Needed: 300 small shafts a year that take the drive from a mitre gear to the tool reducer in a robot's wrist, running in grease at up to 2,800 rpm with 1.3 Nm at peak.

Positions are from the crossing point of the mitre gears' axes.
- Mitre gear: bore 8 with a 3 mm keyway, from 10 to 28. Keep 9 mm clear of the crossing point, where the other gear turns.
- Bearings: 10 × 22 × 6, at 28 to 34 and 81 to 87, inner rings tight. Their outer rings slide in a sleeve and take thrust one way each. The rear bearing has to be pushed on from the gear's end.
- Wave generator of the reducer: bore of 8 mm from 92 to 103, D-shaped from 93 to 102 with a flat 0.5 deep. It must be held lengthwise and stay removable.

Stress is low: at the keyseat, counting only a 6.2 mm core, 16 × 1,300 / (π × 6.2³) = 28 MPa in twist. The gear's teeth, whose middle is 10.5 mm from both axes, also bend the shaft: they push with 1,300 / 10.5 = 124 N, 12.5 mm from the keyseat's inner end, which makes 32 × 124 × 12.5 / (π × 6.2³) = 66 MPa. Together that is √(66² + 3 × 28²) = 82 MPa. C45 carries that without hardening. The shaft is turned from bar on a centre, and the two bearing seats are ground to k5, 0.001 to 0.007 mm over 10. They are drawn at 10.004, the middle of k5: seats of 10.01 would be 0.003 mm more than k5 allows and could take up all the play in the bearings.

Between the seats the shaft is relieved to 9.96, so the front bearing, which also goes on from the gear's end, is tight only over the two seats. A 13 mm collar from 87 to 92 stops the front bearing on one side and the wave generator on the other.

The gear end is 8 mm with a seat for a 3 × 3 × 8 key, 1.8 deep. The reducer end has a flat 0.5 deep to match the D-bore. It is 10.8 long for an 11 mm generator, so a washer and an M4 screw in the shaft's end clamp the generator and not the shaft.

The part in build123d (millimetres):

```python
"""J6 shaft."""

import math
from collections import namedtuple
from build123d import *

LEAD = 0.5
PLAY = 0.04
SMALL_TIGHT = 0.004  # the middle of k5 on a 10 mm bearing seat, 0.001 to 0.007 over
PIN_TRAVEL = 1
KEY, KEYSEAT = (3, 8), 1.8  # width and length of a DIN 6885 A key, and the depth of its seat in the shaft
Cut = namedtuple("Cut", "kind face spots size depth cast", defaults=[0])
Turned = namedtuple("Turned", "z outside inside grooves", defaults=[(), ()])  # steps are (diameter, length) from z upward
Wave = namedtuple("Wave", "housing output generator flange_z flange_t holes screw taps tap tap_depth dowel")


def face(way, x=0, y=0, z=0):
    """The plane through a point that looks that way."""
    normal = Vector(*[(way[1] == axis) * int(way[0] + "1") for axis in "XYZ"])
    return Plane((x, y, z), x_dir=(0, 1, 0) if way[1] == "X" else (1, 0, 0), z_dir=normal)


def polar(radius, angle):
    return radius * math.cos(math.radians(angle)), radius * math.sin(math.radians(angle))


def ring(circle, count, start=0):
    return [polar(circle / 2, start + 360 * k / count) for k in range(count)]


def corners(width, height, x=0, y=0):
    return [(x + a * width / 2, y + b * height / 2) for a, b in ((1, 1), (-1, 1), (-1, -1), (1, -1))]


CENTRE = [(0, 0)]
CORD_GROOVE = (2.7, 1.6)
O_RINGS = {"main case": 189, "main carrier": 152, "elbow case": 131, "elbow carrier": 94, "tube": 41, "motor": 91,
           "roll motor": 46, "gear case": 61, "J4 reducer": 103, "J4 output": 80, "hub": 37, "J6 reducer": 49}  # bores
J6_REDUCER = Wave(Turned(-6, [(52 - PLAY, 6), (73, 7), (56, 14)], [(37, 18.5), (31.1, 8.5)], [(O_RINGS["J6 reducer"], -4.5, CORD_GROOVE[0])]),
                  Turned(-3, [(36.6, 15), (31, 12)], [(35, 13), (0, 14)]),
                  Turned(-6, [(18, 4), (34.8, 7)], [(8, 11)]), 0, 7, ring(65, 6), 4, ring(17, 6), 4, 9, [polar(12, 30)])
END_SCREW = (4, 8)  # a button head, set in thread locker, and a wide washer hold a hub against its shaft's collar


def outward(plane, spot):
    """At a spot, with x pointing away from the plane's origin."""
    return Plane(plane.location * Pos(*spot) * Rot(0, 0, math.degrees(math.atan2(spot[1], spot[0]))))


SNOUT_END = 98
J6_SPAN = 47  # between the J6 shaft's bearings
J6_SHAFT = Turned(10, [(8 - 0.02, 18), (10 + SMALL_TIGHT, 6), (10 - PLAY, J6_SPAN), (10 + SMALL_TIGHT, 6), (13, 5), (8 - 0.02, 10.8)])
FLAT, CENTRE_HOLE = 0.5, 2.5  # depths on a shaft
MITRE_KEY = (19, 8)
J6_FLAT = (8, SNOUT_END + J6_REDUCER.generator.z + 1, 10)  # for the wave generator: diameter, start and length
UP, DOWN = (Align.CENTER, Align.CENTER, Align.MIN), (Align.CENTER, Align.CENTER, Align.MAX)


def outline(plane, points):
    """A closed sketch through points; a third number rounds that corner."""
    area = sum(a[0] * b[1] - a[1] * b[0] for a, b in zip(points, [*points[1:], points[0]]))
    with BuildSketch() as sketch:
        Polygon(*[point[:2] for point in points][::1 if area > 0 else -1], align=None)
        for point in points:
            if len(point) > 2:
                fillet(sketch.vertices().sort_by_distance((*point[:2], 0))[0], point[2])
    return plane * sketch.sketch


def rounded(plane, width, height, radius, x=0, y=0):
    return outline(plane, [(*corner, radius) for corner in corners(width, height, x, y)])


def stadium(plane, start, end, radius):
    with BuildSketch(plane) as sketch, Locations(((start + end) / 2, 0)):
        SlotCenterToCenter(end - start, 2 * radius)
    return sketch.sketch


def spin(points, plane=Plane.XY, mode=Mode.ADD):
    """Revolves a half section of (radius, height) about the plane's normal."""
    return revolve(outline(Plane(plane.origin, plane.x_dir, -plane.y_dir), points), Axis(plane.origin, plane.z_dir), mode=mode)


def contour(steps, z, inward=False, edge=LEAD):
    """The (radius, z) line of a row of steps, with each outside corner chamfered."""
    line, way = [], 1 if inward else -1
    for k, (d, length) in enumerate(steps):
        near = [steps[n][0] if 0 <= n < len(steps) else d + 20 * way for n in (k - 1, k + 1)]
        low, high = [min(edge, length / 5) if d and (other - d) * way > 3 * edge else 0 for other in near]
        line += [(d / 2 + way * low, z)] * bool(low) + [(d / 2, z + low), (d / 2, z + length - high)] + [(d / 2 + way * high, z + length)] * bool(high)
        z += length
    return line


def height(piece):
    return sum(length for _, length in piece.outside)


def turn(piece):
    """The body of a turned piece, from its steps."""
    inside = contour(piece.inside or [(0, height(piece))], piece.z, inward=True)
    spin(contour(piece.outside, piece.z) + inside[::-1])
    widest = max(d for d, _ in piece.outside)
    for d, z, width in piece.grooves:
        spin([(d / 2, z), (widest, z), (widest, z + width), (d / 2, z + width)], mode=Mode.SUBTRACT)


def machine(cuts):
    """Faces, pockets, seats and holes."""
    for cut in cuts:
        if cut.kind in ("flat", "pocket"):
            extrude(rounded(cut.face, *cut.size, 6 if cut.kind == "pocket" else 0.5, *cut.spots[0]), -cut.depth, mode=Mode.SUBTRACT)
        elif cut.kind == "notch":  # open toward the angle that each spot gives
            for x, y, angle in cut.spots:
                extrude(stadium(Plane(cut.face.location * Pos(x, y) * Rot(0, 0, angle)), 0, 2 * cut.size, cut.size / 2), -cut.depth, mode=Mode.SUBTRACT)
        elif cut.kind == "slot":
            for spot in cut.spots:
                extrude(stadium(outward(cut.face, spot), -PIN_TRAVEL / 2, PIN_TRAVEL / 2, cut.size / 2), -cut.depth, mode=Mode.SUBTRACT)
        elif cut.kind == "back face":
            spin([(cut.cast / 2, 0), (cut.size / 2, 0), (cut.size / 2, -cut.depth), (cut.cast / 2, -cut.depth)], cut.face, Mode.SUBTRACT)
        elif cut.kind == "seat":
            r = cut.size / 2
            spin([(0, 0), (r + LEAD, 0), (r, -LEAD), (r, -cut.depth), (0, -cut.depth)], cut.face, Mode.SUBTRACT)
        else:
            with Locations(cut.face), Locations(*cut.spots):
                Cylinder(cut.size / 2, cut.depth, align=DOWN, mode=Mode.SUBTRACT)


def holes(plane, spots, d, depth):
    machine([Cut("drill", plane, spots, d, depth)])


def keyseat(z, d):
    """The floor of a key's seat in a shaft; its x runs along the shaft."""
    return Plane((d / 2 - KEYSEAT, 0, z), x_dir=(0, 0, 1), z_dir=(1, 0, 0))


def key_outline(plane):
    return stadium(plane, (KEY[0] - KEY[1]) / 2, (KEY[1] - KEY[0]) / 2, KEY[0] / 2)


def flat(d, z, length):
    with Locations((d / 2 - FLAT + 2, 0, z)):
        Box(4, d, length, align=UP, mode=Mode.SUBTRACT)


def shaft_end(shaft):
    return face("+Z", z=shaft.z + height(shaft))


def wrist_shaft(steps, keys):
    """A centre hole at the mitre gear's end, and a thread for the end screw at the other."""
    turn(steps)
    for seat in keys:
        extrude(key_outline(keyseat(*seat)), 2 * KEY[0], mode=Mode.SUBTRACT)
    spin([(0, steps.z), (CENTRE_HOLE * math.tan(math.radians(30)), steps.z), (0, steps.z + CENTRE_HOLE)], mode=Mode.SUBTRACT)
    holes(shaft_end(steps), CENTRE, *END_SCREW)


with BuildPart() as shaft:
    wrist_shaft(J6_SHAFT, [MITRE_KEY])
    flat(*J6_FLAT)

result = shaft.part
```
